Two small servo motors lie across a robot's forearm, and each drives a toothed belt. Each needs a mount that also tensions its belt. The datum is the motor's axis in mid-travel, with X along the forearm and nearly along the belt.

Requirements:
- Motor: 40 mm square, 0.65 kg, pilot 30 x 2.5 mm. Its 5 mm flange has four 4.5 mm holes on a 46 mm circle at 45°. M4 x 10 screws go in from the motor's side.
- Forearm: M4 threads at X = ±32 mm, in a flat recess 82 x 50 mm with 6.5 mm corners. The screws' heads are 7 mm across.
- Take-up: ±1.5 mm along X.
- Belt pull up to 85 N, motor torque up to 0.8 N m, reversing.
- The same part must serve both motors: 1,600 a year.

A flat plate can slide in the recess and carry the motor with it. Steel suits it because the motor's screws need threads in a thin part: 4 mm of S235 gives M4 a full diameter of thread, and the 10 mm screws end 1 mm past it. It is laser cut, tapped in a jig and zinc plated.

The plate is 78 x 46 mm, which leaves 2 mm all round in the recess, more than the 1.5 mm of travel. Two slots, 4.5 mm wide and 7.5 mm long, let it move along the belt; the 7 mm heads bridge them.

A 30.2 mm hole centres the motor by its pilot. Two threads on a diagonal are enough: 0.8 N m on a 46 mm circle is 17 N on each screw, and half of the belt's 85 N adds 43 N. Friction has to hold 60 N at most, and an M4 clamped with only 1 kN holds 120 N at a coefficient of 0.12. The two screws in the slots carry less. The other two corners stay plain. Turned over, the same plate fits the motor on the other side.

The model, in CadQuery:

```python
"""Wrist motor plate."""

import cadquery as cq

CLEARANCE = {3: 3.4, 4: 4.5, 5: 5.5, 6: 6.6, 8: 9, 10: 11, 12: 13.5}
MOTOR_PLATE_T = 4

# 40 mm servo
PILOT = 30
PCD = 46
SCREW = 4

result = (
    cq.Workplane("XY")
    .box(78, 46, MOTOR_PLATE_T, centered=(True, True, False))
    .edges("|Z")
    .fillet(6.5)
    .faces(">Z")
    .workplane(origin=(0, 0, MOTOR_PLATE_T))
    .hole(PILOT + 0.2)
    # to tension the belt
    .pushPoints([(-32, 0), (32, 0)])
    .slot2D(3 + CLEARANCE[4], CLEARANCE[4])
    .cutThruAll()
    # motor screws
    .polarArray(PCD / 2, -45, 360, 2)
    .hole(SCREW)
)
```
